A cardan shaft takes torque from one fork arm to the other, and this hub joins it to a 35 mm stub shaft without play. The cardan flange is 120 mm in diameter, with a recess of 75 mm H7, 2.5 mm deep, and eight holes for M10 screws on a 101.5 mm circle. From that flange's face, a bearing housing stands 56 mm back along the shaft, and the hub must slide back far enough to free the flange. The shaft has one key, 10 mm wide and 3 mm proud. A half-round cap, 28 mm long, presses the shaft into the hub with two M12 screws 76 mm apart at 62 kN each; the key lies 135° from the cap's middle. Torque reverses and peaks at 550 Nm. The shaft may be oily. One hundred a year.

A key alone would rattle as the torque reverses, and a clamp alone may slip. At a friction of 0.1 on an oily shaft, 124 kN of screw force on both halves holds 0.1 × 2 × 124 kN × 17.5 mm = 434 Nm. The key takes the rest up to 550 Nm.

I turn the hub from 7075-T6, 124 mm in diameter, and mill away half of its rear part for the cap. The front 24 mm stays a full disc with eight M10 threads, 18 mm deep. The cap's M12 threads are 27 mm deep, for a good hold in aluminium.

A spigot of 74.97 mm centres the cardan flange. It is 2.3 mm long, so the faces meet before it bottoms. The hub is 53 mm long and can slide back 3 mm, enough to free the spigot.

The clamping face lies 0.5 mm below the shaft's centre, half of the gap that lets the cap pull tight. The keyway falls midway between two flange threads.

CAD program (CadQuery, mm):

```python
"""Clamp hub. The cap takes the play out of the key; with both, the hub holds the peak of 550 Nm on an oily shaft."""

import cadquery as cq

SHAFT_BEARING = (35, 72, 17)
END_KEY = (10, 8, 40)
KEYWAY_DEPTH = 3.3
HUB_D = 124
HUB_L = 53
HUB_FLANGE = 24
HUB_GAP = 1
CAP_SCREW_X = 38
CARDAN = dict(flange=120, flange_t=9, pcd=101.5, spigot=75, spigot_l=2.5, joint=48, ear=22, span=40, fork=27, waist=56)  # DIN 120 flange: eight holes and a 75 H7 recess
SPIGOT = (CARDAN["spigot"] - 0.03, CARDAN["spigot_l"] - 0.2)  # diameter and length
CAP_ANGLE = 45  # of the hub's cap from the side opposite its key
COARSE = {4: 0.7, 6: 1, 8: 1.25, 10: 1.5, 12: 1.75, 16: 2}
CORE = {4: 3.3, 6: 5, 8: 6.8, 10: 8.5, 12: 10.2}
POINT = 0.3  # length of a drill's point, in diameters


def tapped(size, thread):
    """A blind tapped hole as a solid, from the origin along z."""
    d = CORE[size]
    straight = thread + 1.6 * COARSE[size]
    return (
        cq.Workplane("XZ")
        .polyline([(0, 0), (size / 2, 0), (size / 2, thread), (d / 2, thread), (d / 2, straight), (0, straight + POINT * d)])
        .close()
        .revolve(360, (0, 0, 0), (0, 1, 0))
        .val()
    )


CAP_W = HUB_L - HUB_FLANGE - HUB_GAP


def hub_section():
    bore, r, spigot, end = SHAFT_BEARING[0] / 2, HUB_D / 2, SPIGOT[0] / 2, -SPIGOT[1]
    return [(bore + 1, end), (spigot - 0.5, end), (spigot, end + 0.5), (spigot, 0), (r - 1, 0), (r, 1), (r, HUB_L - 1), (r - 1, HUB_L), (bore + 1, HUB_L), (bore, HUB_L - 1), (bore, end + 1)]


hub = cq.Workplane("XZ").polyline(hub_section()).close().revolve(360, (0, 0, 0), (0, 1, 0))

# room for the cap
cap_room = cq.Workplane("XY").box(HUB_D, HUB_D, HUB_L, centered=(False, True, False)).translate((-HUB_GAP / 2, 0, HUB_FLANGE))

keyway = (
    cq.Workplane("XY")
    .box(SHAFT_BEARING[0] / 2 + KEYWAY_DEPTH, END_KEY[0], 2 * HUB_L, centered=(False, True, True))
    .rotate((0, 0, 0), (0, 0, 1), 180 + CAP_ANGLE)
)

cardan_screw = tapped(10, 18)
cardan_holes = (
    cq.Workplane("XY")
    .polarArray(CARDAN["pcd"] / 2, 22.5, 360, 8)
    .eachpoint(lambda loc: cardan_screw.moved(loc), useLocalCoordinates=True)
)

cap_screw = tapped(12, 27)
cap_holes = (
    cq.Workplane(cq.Plane(origin=(-HUB_GAP / 2, 0, HUB_L - CAP_W / 2), xDir=(0, 1, 0), normal=(-1, 0, 0)))
    .pushPoints([(-CAP_SCREW_X, 0), (CAP_SCREW_X, 0)])
    .eachpoint(lambda loc: cap_screw.moved(loc), useLocalCoordinates=True)
)

result = hub.cut(cap_room).cut(keyway).cut(cardan_holes).cut(cap_holes)
```
